Between the copper and the iron of a servo motor's stator there has to be insulation, one piece to a slot.

- The slot runs straight through 76 mm of stacked sheets.
- Measured from the shaft's axis, its neck is at radius 60.8, where it is 5.0 mm wide. The sides open by 5° each to a round bottom of 4.1 mm radius, centred at 79.
- A separate piece closes the neck later and laps the inside of this one.
- The drive's link is near 600 V, switched.
- Wires are drawn in along the slot and bent over at its ends, against the sharp edges of the end sheets.
- Class F winding, impregnated with resin and baked at 150 °C.
- Every 0.1 mm of thickness costs copper.
- 216,000 a year.

Film is the thinnest sound insulation here. The piece is 0.25 mm PET, as a class F laminate between aramid papers, which stands the baking and takes up resin. It uses 0.5 mm of the 5.0 mm at the slot's neck.

A steel-rule die cuts the blank, which is then formed hot over a blade of the slot's shape. It therefore lies against the sides and the round bottom and does not spring into the copper's room.

The liner is 82 mm long, so a 3 mm cuff stands out at each end. The cuff gives surface distance from wire to iron and keeps the bending wires off the end sheets' edges. The open side stops at the neck, where the separate closing piece takes over.

The model, in build123d:

```python
"""Slot liner."""

from math import cos, radians, sin
from build123d import *

STACK_LENGTH = 80
SHEET, END_SHEETS = 0.5, 4
STATOR_SHEETS = round(STACK_LENGTH / SHEET) - 2 * END_SHEETS
IRON_LENGTH = STATOR_SHEETS * SHEET
SLOTS = 36
TOOTH = 5.6
SLOT_NECK_R = 60.8
SLOT_END_R = 79
SLOT_PITCH = 360 / SLOTS
SLOT_R = SLOT_END_R * sin(radians(SLOT_PITCH / 2)) - TOOTH / 2
LINER_T, LINER_CUFF = 0.25, 3
LINER_LENGTH = IRON_LENGTH + 2 * LINER_CUFF


def polar(r, angle):
    return r * cos(radians(angle)), r * sin(radians(angle))


def slot_half(r, inset=0):
    """Half the slot's width at r, between parallel teeth."""
    half = radians(SLOT_PITCH / 2)
    return (r * sin(half) - TOOTH / 2 - inset) / cos(half)


def slot_outline(start, inset=0):
    """The slot along x, from start to its round bottom."""
    half, radius = SLOT_PITCH / 2, SLOT_R - inset
    x, y = polar(radius, 90 + half)
    with BuildSketch() as slot:
        with BuildLine():
            Polyline((SLOT_END_R + x, y), (start, slot_half(start, inset)), (start, -slot_half(start, inset)), (SLOT_END_R + x, -y))
            ThreePointArc((SLOT_END_R + x, -y), (SLOT_END_R + radius, 0), (SLOT_END_R + x, y))
        make_face()
    return slot.sketch


with BuildPart() as liner:
    with BuildSketch(Plane.XY.offset(-LINER_CUFF)):
        add(slot_outline(SLOT_NECK_R))
        add(slot_outline(SLOT_NECK_R, LINER_T), mode=Mode.SUBTRACT)
    extrude(amount=LINER_LENGTH)

result = liner.part
```
